Please design the black rear cover of a robot's front column, facing its trays. Datum: floor under the axle's middle, y rearward.

It stands on the deck at z 339, whose corners slope down beyond x ±202, and closes the head's overhang from below and behind, up to the white roof's underside at z 1,264. The overhang ends at y -72 between x ±45, and slants forward from there to y -101 at x ±155. A white front shell meets it at y -229 up to z 1,135, then along (-155, 1,235) to (-72, 1,240). Column width is 310, flaring below z 620 to 419 at the deck.

Shell bosses end at y -238: (±140, 430), (±118, 645), (±118, 936), (±118, 1,045); and at y -215: (±110, 1,175).

M4 threads in the frame: x ±55, z 393 and 1,014, y -209. Pegs, 10 mm, come through at x ±55, z 373.5, 580.5, 787.5, 994.5. Tray edges reach y -201.

Each tray needs a 12 mm sensor 50.5 above its pegs and a cable passage level with them. An 80 x 76 board, with screw holes at 70 x 66, sits inside at z 938.

Spills, wiping. 2,000 a year.

The tray edges leave little room, so the face lies at y -203, 2 mm clear of them. Everything that fastens it must therefore be sunk. Wells with 2.5 mm floors take ten screws into the shell's bosses and four M4 screws into the frame. At the head, where the face slopes back, they become deep tubes.

ABS, moulded 3 mm thick, gives wells, board posts and the curved head underside in one piece. The bevelled edges follow the shell's flare.

Peg holes are 12 mm wide but 17 mm tall, with the spare room below each peg, so the liner can be brought in over the pegs on a slant. Four 12 mm sensor holes and four 12 mm lead holes lie on the middle line and are drilled after moulding. The circuit board stands on four 6 mm posts. An end wall closes the overhang under the head's roof.

The top lead hole is plugged against spills. Left open, it would let them in only 12.5 mm above the board, and water can follow the leads down. Once the top tray's leads are through, a closed-cell foam plug, 14 mm across, 10 mm long and slit for the leads, is therefore pressed in from inside until it is flush with the face. It is 2 mm wider than the hole, and so closes round the leads. The peg holes stay open, but lie 9 mm outside the board's edges.

CAD program (CadQuery, mm):

```python
"""Column liner."""

import math
import cadquery as cq

SIDES = (1, -1)
CORNERS = ((1, -1), (-1, -1), (-1, 1), (1, 1))
Y, Z = cq.Vector(0, 1, 0), cq.Vector(0, 0, 1)


def tan(a):
    return math.tan(math.radians(a))


def four(x, y):
    return [(i * x, j * y) for i, j in CORNERS]


def two(x, y):
    return [(i * x, y) for i in SIDES]


WALL = 3
DRAFT = 1
SEAM = 0.2  # between covers that don't seat on each other
BOSS = {2.9: (5.8, 2.3), 3.5: (7, 2.8)}  # outside and pilot for tapping screws
WELL_D, WELL_WALL, WELL_FLOOR, WELL_HOLE = 8.2, 2, 2.5, {3.5: 4.2, 4: 5.5}  # sunk screw holes, floors
RIM_Z = 268
RIM_BAND = 289
RIM_TOP = 317
COVER_TOP = 339
COLUMN_HALF, COLUMN_FLAT, COLUMN_BEVEL = 155, 138, 12  # half width, half width of the flat front, depth of the bevel
COLUMN_SEAM, COLUMN_EDGE, COLUMN_BACK = -229, -226, -203
SIDE_DRAFT = 0.6
FLARE_Z, FLARE_R = 620, 750  # the column widens on this arc
CHIN, HEAD_LEAN, CHIN_SLOPE, HEAD_TOP = (-305, 1088), 35.5, 29, 1265
HEAD_SEAM = [(COLUMN_SEAM, 1135), (-155, 1235.5), (-40, 1241.5)]
HEAD_REAR = [(175, -106), (45, -72)]  # x and y of the overhang's peaked end
LINER_KNEE, LINER_CROOK, LINER_R = 1106, (-139, 1222), 200
LINER_BEVEL, LINER_DEPTH = 0.9, 15  # slope of the bevel, and its depth under the head
COLUMN_SCREWS = two(140, 430) + two(118, 645) + two(118, 936) + two(118, 1045)  # x, z
HEAD_SCREWS, HEAD_SEAT = two(110, 1175), -215
SHELL_SEAT = 238  # |y| at which the liner's wells meet the shell's bosses
TRAY_Y = 2
TRAY_FIRST, TRAY_PITCH = 379, 207
TRAY_Z = [TRAY_FIRST + k * TRAY_PITCH for k in range(4)]
TRAY_FLOOR = 2
TRAY_WALL = 2.5
RAIL = (16, 10)
RAIL_L = 396
RAIL_X = 55
RAIL_Z = TRAY_FLOOR - TRAY_WALL - RAIL[1] / 2
SENSOR_AT, SENSOR_HOLE = 45, 12  # each looks from the column across its tray, this far above it
LEAD_HOLE = 12  # the top one, over the board, gets a slit foam plug, 14 across, round its leads
LIGHT_SCREWS = four(35, 33)
LIGHT_BOARD_Z = 938
LIGHT_BOSS_H = 6
TUBE = (20, 30)
PEG_D = 10
PEG_L = 14
LINER_SCREWS = [(i * RAIL_X, z + 14) for z in (TRAY_Z[0], TRAY_Z[3]) for i in SIDES]
RIVET_NUT_HT = 1  # head thickness
FRAME_SEAT = TUBE[1] / 2 + RIVET_NUT_HT
FRAME_OFF = RAIL_L / 2 + PEG_L + TUBE[1] / 2
COLUMN_Y = TRAY_Y - FRAME_OFF
BROW = CHIN[0] + (HEAD_TOP - CHIN[1]) * tan(HEAD_LEAN)


def inward(points, t):
    """A counter-clockwise polygon with each side moved in by t."""
    moved = []
    for a, b, c in zip(points[-1:] + points, points, points[1:] + points[:1]):
        m, n = (Z.cross(cq.Vector(*q) - cq.Vector(*p)).normalized() for p, q in ((a, b), (b, c)))
        v = cq.Vector(*b) + (m + n) * (t / (1 + m.dot(n)))
        moved.append((v.x, v.y))
    return moved


def mirrored(points):
    """A whole outline from its right half."""
    return list(points) + [(-x, y) for x, y in reversed(points) if x]


def polygon(points, rounds=()):
    """rounds: (number of the corner, radius)."""
    outline = cq.Wire.makePolygon([cq.Vector(*p) for p in points], close=True)
    for k, r in rounds:
        corner = min(outline.Vertices(), key=lambda v: (v.Center() - cq.Vector(*points[k])).Length)
        outline = outline.fillet2D(r, [corner])
    return outline


def lofted(*sections):
    """A solid through (plane, outline) sections."""
    return cq.Solid.makeLoft([outline.moved(plane.location) for plane, outline in sections], True)


def pin(at, way, d, length, draft=0):
    """A round pin from a point, widening by its draft."""
    if draft:
        return cq.Solid.makeCone(d / 2, d / 2 + length * tan(draft), length, cq.Vector(at), way)
    return cq.Solid.makeCylinder(d / 2, length, cq.Vector(at), way)


def wells(seats, way, depth, bore=WELL_D):
    """Outsides of sunk screw holes, from the points where they seat."""
    return [pin(at, way, bore + 2 * WELL_WALL, depth, DRAFT / 1.5) for at in seats]


def well_bores(seats, way, depth, screw, bore=WELL_D):
    return [p for at in seats for p in (pin(cq.Vector(at) + way * WELL_FLOOR, way, bore, depth, DRAFT / 1.5), pin(cq.Vector(at) - way, way, WELL_HOLE[screw], WELL_FLOOR + 2))]


def bosses(tips, way, length, screw):
    return [pin(at, way, BOSS[screw][0], length, DRAFT / 1.5) for at in tips]


def pilots(tips, way, depth, screw):
    return [pin(cq.Vector(at) - way, way, BOSS[screw][1] + 0.12, depth + 1, -DRAFT / 1.8) for at in tips]


def across(y):
    """The plane at y, with x and z as its own axes."""
    return cq.Plane.named("XZ", (0, y, 0))


def along(x):
    """The plane at x, with y and z as its own axes."""
    return cq.Plane.named("YZ", (x, 0, 0))


M4_WELL = 10


def flared(half, t, crown):
    """Outline from the front, t inside that half width: it flares toward the deck and ends in the points of crown."""
    centre, r, foot = half + FLARE_R, FLARE_R + t, RIM_Z
    low = centre - math.sqrt(r ** 2 - (FLARE_Z - foot) ** 2)
    a = math.asin((FLARE_Z - foot) / r) / 2
    mid = (centre - r * math.cos(a), FLARE_Z - r * math.sin(a))
    upper = mirrored([(half - t, FLARE_Z)] + crown)
    outline = cq.Workplane("XY").moveTo(-low, foot).lineTo(low, foot).threePointArc(mid, upper[0])
    for p in upper[1:]:
        outline = outline.lineTo(*p)
    return outline.threePointArc((-mid[0], mid[1]), (-low, foot)).close().val()


def head_body(t=0):
    """The white outside of the head, t under its face; it runs on behind the seam."""
    angle = math.degrees(math.atan2(COLUMN_BEVEL, COLUMN_HALF - COLUMN_FLAT))
    side = [(-215, CHIN[1] - 90 * tan(CHIN_SLOPE)), (0, CHIN[1] - 90 * tan(CHIN_SLOPE)), (0, HEAD_TOP - BROW * tan(DRAFT)), (BROW, HEAD_TOP), CHIN]
    flat, run = COLUMN_FLAT - t * tan(angle / 2), 2 * (COLUMN_HALF - COLUMN_FLAT)
    head = [(along(x), polygon(inward(side, t + more))) for x, more in ((-flat - run, 2 * COLUMN_BEVEL), (-flat, 0), (flat, 0), (flat + run, 2 * COLUMN_BEVEL))]
    widths = [(y, t - (y - COLUMN_SEAM) * tan(SIDE_DRAFT)) for y in (-330, -30)]
    return cq.Workplane(obj=lofted(*head)).intersect(
        lofted(*[(across(y), flared(COLUMN_HALF, less, [(COLUMN_HALF - less, 1300)])) for y, less in widths])
    )


def head_plan(t=0):
    points = inward(mirrored([(300, -400), (300, HEAD_REAR[0][1]), *HEAD_REAR]), t)
    return cq.Workplane("XY", origin=(0, 0, 200)).polyline(points).close().extrude(1200)


def before_seam():
    """All that lies on the white side of the column's seam."""
    points = [(-400, RIM_BAND + SEAM), (COLUMN_SEAM, RIM_BAND + SEAM), *HEAD_SEAM, (HEAD_SEAM[-1][0], 1350), (-400, 1350)]
    return cq.Workplane(along(-300)).polyline(points).close().extrude(600).intersect(head_plan())


COLUMN_SEATS = [(x, -SHELL_SEAT, z) for x, z in COLUMN_SCREWS]
HEAD_SEATS = [(x, HEAD_SEAT, z) for x, z in HEAD_SCREWS]


def liner_body(t=0):
    """The black back of column and head, t under its face; it runs on before the seam."""
    split, far = 900, 30

    def back_of(y, z0):
        knee = LINER_KNEE + (y - COLUMN_EDGE) * (LINER_CROOK[1] - LINER_KNEE) / (LINER_CROOK[0] - COLUMN_EDGE)
        return [(-330, z0), (y, z0), (y, knee), LINER_CROOK, (0, LINER_CROOK[1] - LINER_CROOK[0] * tan(DRAFT)), (0, 1400), (-330, 1400)]

    steps = [(deep - t * math.hypot(1, LINER_BEVEL), deep / LINER_BEVEL) for deep in (-9, far)]  # depth behind the edge, and in from the side
    upper = [(i * (COLUMN_HALF - less), polygon(inward(back_of(COLUMN_EDGE, split - 100), -deep), [(2, LINER_R - deep)])) for i in (-1, 1) for deep, less in steps[::-i]]
    lower = [(COLUMN_SEAM - 30, steps[0][1])] + [(COLUMN_EDGE + deep, less) for deep, less in steps]
    widths = [(y, t + (y - COLUMN_SEAM) * tan(SIDE_DRAFT)) for y in (COLUMN_SEAM - 6, -30)]
    back = polygon(inward(back_of(COLUMN_BACK - LINER_DEPTH, 200), t - LINER_DEPTH), [(2, LINER_R - LINER_DEPTH + t)])
    return (
        cq.Workplane(obj=lofted(*[(along(x), outline) for x, outline in upper]))
        .cut(cq.Workplane("XY", origin=(0, 0, split - 300)).rect(800, 800).extrude(300))
        .union(lofted(*[(across(y), flared(COLUMN_HALF, less, [(COLUMN_HALF - less, split)])) for y, less in lower]))
        .intersect(cq.Solid.extrudeLinear(back.moved(along(-300).location), [], cq.Vector(600, 0, 0)))
        .intersect(lofted(*[(across(y), flared(COLUMN_HALF, less, [(COLUMN_HALF - less, HEAD_SEAM[0][1]), (COLUMN_HALF - less + 3.4, 1300)])) for y, less in widths]))
        .intersect(head_plan(t))
    )


def behind_seam():
    """All that lies on the black side of the column's seam."""
    points = [(COLUMN_SEAM + SEAM, 300), (0, 300), (0, HEAD_SEAM[-1][1])] + [(y + SEAM, z - SEAM) for y, z in HEAD_SEAM[::-1]]
    return cq.Workplane(along(-300)).polyline(points).close().extrude(600)


def peg_holes(y, drop=5):
    """With room under each peg, so that a liner can come in on a slant."""
    return (
        cq.Workplane(across(y + 6))
        .pushPoints([(i * RAIL_X, z + RAIL_Z - drop / 2) for z in TRAY_Z for i in SIDES])
        .slot2D(PEG_D + 2 + drop, PEG_D + 2, 90)
        .extrude(12)
    )


def liner_foot():
    """The liner stands on the deck cover and follows its slope at the corners."""
    points = mirrored([(300, 200), (300, COVER_TOP - 9), (214, COVER_TOP - 9), (214, RIM_TOP + 6), (202, COVER_TOP + 0.3)])
    return cq.Workplane("XZ").polyline(points).close().extrude(300)


LINER_SEATS = [(x, COLUMN_Y + FRAME_SEAT, z) for x, z in LINER_SCREWS]
LINER_HOLES = [(cq.Vector(0, COLUMN_BACK, z + up), d) for up, d in ((RAIL_Z, LEAD_HOLE), (SENSOR_AT, SENSOR_HOLE)) for z in TRAY_Z]
LIGHT_TIPS = [(x, COLUMN_BACK - WALL - LIGHT_BOSS_H, LIGHT_BOARD_Z + z) for x, z in LIGHT_SCREWS]

# closes the head's overhang under the white roof
end_wall = (
    head_plan()
    .cut(head_plan(WALL))
    .intersect(cq.Workplane("XY", origin=(0, -65, LINER_CROOK[1] + 8)).rect(400, 130).extrude(1300 - LINER_CROOK[1] - 8))
    .intersect(head_body(WALL + 0.3))
)

outside = (
    cq.Workplane(across(100)).rect(600, 2800).extrude(400)
    .cut(liner_body(WALL / 2))
    .cut(before_seam())
)
sunk = cq.Workplane(
    obj=cq.Compound.makeCompound(wells(COLUMN_SEATS, Y, 45) + wells(HEAD_SEATS, Y, 75) + wells(LINER_SEATS, Y, 9, M4_WELL))
).cut(outside)

bores = well_bores(COLUMN_SEATS, Y, 60, 3.5) + well_bores(HEAD_SEATS, Y, 85, 3.5) + well_bores(LINER_SEATS, Y, 9, 4, M4_WELL)
liner = (
    liner_body()
    .cut(liner_body(WALL))
    .intersect(behind_seam())
    .union(end_wall)
    .union(sunk)
    .union(cq.Workplane().newObject(bosses(LIGHT_TIPS, Y, LIGHT_BOSS_H + 1, 2.9)))
    .cut(cq.Workplane().newObject(bores))
    .cut(peg_holes(COLUMN_BACK))
    .cut(cq.Workplane().newObject(pilots(LIGHT_TIPS, Y, LIGHT_BOSS_H + 1, 2.9)))
    .cut(liner_foot())
    .cut(cq.Workplane().newObject([pin(at + Y, Y * -1, d, WALL + 2) for at, d in LINER_HOLES]))
)

result = liner
```
